All connections of a wafer robot enter at one place near its foot. You design the panel that holds them; 400 a year.

It stands on the base plate; heights are from that plate's top, radii from the turning axis. It carries:

- a D-sub 25 (flange 53 x 12.5 mm, screws 47 apart, body 38.5 x 8) and a D-sub 15 (39.2 x 12.5, 33.3, 24.8 x 8). Both stand 7 mm proud; their plugs have hoods 15 mm high;
- the vacuum inlet: M5 hose fittings outside and inside, each with 3.5 mm of thread, the outer one 8 mm proud;
- an M4 earth terminal, whose current must reach the base;
- a tie-down for the signal wires inside.

A shell of 117.5 mm inner radius slides up past the fitted sockets. Its opening is 62 mm wide, from 19 to 77 mm high, and no drive may show through it. Behind, a lift bush reaches 84 mm radius, and above 85 mm height the carriage reaches 95 mm. Plugs are pushed in by hand.

The panel must close the shell's opening from behind and still let the shell slide past its sockets. A flat plate of 66 x 78 mm overlaps the opening by 2 mm at each side and 1 mm at the top. Its face stands at 106 mm radius, where the outermost socket screws reach 116 mm. Placed 2 mm further out, they would catch the shell.

I mill it from 8 mm flat bar in 6061-T6. The thickness comes from the vacuum inlet: one M5 thread runs through, and the fittings take 3.5 mm from either side, 7 mm in all. It also leaves 2 mm of metal on both sides of the two M4 threads in the lower edge, by which the panel is screwed to the base.

The sockets sit 20 mm apart, so 5 mm stay free between the plugs' hoods. Inlet and earth terminal share a row above them. An M3 thread in the side edge takes the wire tie. The plate isn't anodised, because the earth passes through it.

The model, in build123d:

```python
"""Connector panel.

Its outer face lies on x = 0, PANEL_R from the turning axis, and z = 0 is the base plate's top.
SOCKET_Z, SERVICE_Z and PANEL_TIE_Z count from the base plate's underside, BASE_T lower.
"""

from build123d import *

BASE_T = 12
PANEL_R = 106
PANEL_T = 8
PANEL_W = 66
PANEL_H = 78
PANEL_BOLT = 22
SOCKET_Z = {25: 42, 15: 62}  # signal and motor D-sub
DSUB = {25: (53, 47, 38.5), 15: (39.2, 33.3, 24.8)}  # IEC 60807-3 shells B and A: flange, screws, shell
SERVICE_Z = 81
INLET_Y = 16
EARTH_Y = -16
TIE_SCREW = (-8, 0)
PANEL_TIE_Z = 84
UP, DOWN = (0, 0, 1), (0, 0, -1)


def bore(start, way, d, depth):
    add(Solid.make_cylinder(d / 2, depth, Plane(origin=start, z_dir=way)), mode=Mode.SUBTRACT)


def drill(points, z, d, depth, way=DOWN):
    add([Solid.make_cylinder(d / 2, depth, Plane(origin=(x, y, z), z_dir=way)) for x, y in points], mode=Mode.SUBTRACT)


PANEL_BOLTS = [(PANEL_R - PANEL_T / 2, y) for y in (-PANEL_BOLT, PANEL_BOLT)]

with BuildPart() as panel:
    Box(PANEL_T, PANEL_W, PANEL_H, align=(Align.MAX, Align.CENTER, Align.MIN))
    drill([(x - PANEL_R, y) for x, y in PANEL_BOLTS], 0, 4, 12, UP)
    for pins, (_, screws, body) in DSUB.items():  # cut-outs for D-sub 25 and 15
        with BuildSketch(Plane.YZ):
            with Locations((0, SOCKET_Z[pins] - BASE_T)):
                RectangleRounded(body + 3, 11, 2.5)
                with GridLocations(screws, 0, 2, 1):
                    Circle(1.5)
        extrude(amount=-PANEL_T, mode=Mode.SUBTRACT)
    for y, m in ((INLET_Y, 5), (EARTH_Y, 4)):
        bore((0, y, SERVICE_Z - BASE_T), (-1, 0, 0), m, PANEL_T)
    bore((-PANEL_T / 2, PANEL_W / 2, PANEL_TIE_Z + TIE_SCREW[0] - BASE_T), (0, -1, 0), 3, 9)

result = panel.part
```
